- Job: seats the spring that tensions a robot's rubber track, and stops a spring-loaded cup when the track pulls back.
- Datum: the face under the spring; forward is toward the spring.
- Spring: 26 mm inside, 40 mm outside, 140 mm long when free and 105 mm fitted. It must not buckle or wander.
- An M16 screw runs through on the axis. Two thin nuts on it, 24 mm across flats, back the part and are used to set its position.
- Cup: its flat rim, from 43 to 75 mm in diameter, stands 2 mm ahead of the datum and lands on the part with up to 12.9 kN.
- Inside the spring, a 24 mm screw head comes as near as 64 mm.
- Mud and water outside, grease inside.
- 200 a year.

The 12.9 kN landing decides the part. The cup's rim strikes outside the spring, while the nuts support only the middle, so the flange bends like a plate. I make it 60 mm across and 7 mm thick. Taken as a cantilever from the pilot, it sees 12,900 × 13.2 / (2π × 12.5) = 2,170 N mm per mm of width, and 6 × 2,170 / 7² = 266 MPa. Mild steel would yield, so it is 42CrMo4, zinc-plated against the mud.

Inside its chamfer, the landing ring from 43 to 59 mm has about 1,280 mm², which keeps the contact near 10 MPa.

A 25 mm pilot fits the spring with 1 mm of play. It is 40 mm long, well short of the screw head at 64, and its end has a 2 mm chamfer so that the spring slips on. The 16.2 mm bore slides along the screw as the nuts are set. Every surface is round about one axis, so it is turned from bar.

The part in build123d (millimetres):

```python
"""Spring guide. Slips over the tension screw, against its nuts. These set the gap to the recoil cup, with the robot standing on its tracks."""

from build123d import *

TAKE_UP = (26, 40, 105)
RECOIL_SEAT = 7
SPRING_GUIDE = (60, 40)
TENSION_THREAD = 16


def turned(profile, plane=Plane.XY, mode=Mode.ADD):
    """Revolves (diameter, z) corners about the plane's normal; a third number chamfers that corner."""
    corners, points = [Vector(p[0] / 2, p[1]) for p in profile], []
    for k, p in enumerate(profile):
        sides = (corners[k - 1], corners[(k + 1) % len(corners)])
        points += [corners[k] + (q - corners[k]).normalized() * p[2] for q in sides] if len(p) > 2 else [corners[k]]
    with BuildSketch(Plane(plane.origin, x_dir=plane.x_dir, z_dir=-plane.y_dir)) as half:
        Polygon(*points, align=None)
    revolve(half.sketch, Axis(plane.origin, plane.z_dir), mode=mode)


(d, long), pilot, hole = SPRING_GUIDE, TAKE_UP[0] - 1, TENSION_THREAD + 0.2
with BuildPart() as guide:
    turned([(hole, -RECOIL_SEAT), (d, -RECOIL_SEAT, 0.5), (d, 0, 0.5), (pilot, 0), (pilot, long, 2), (hole, long)])

result = guide.part
```
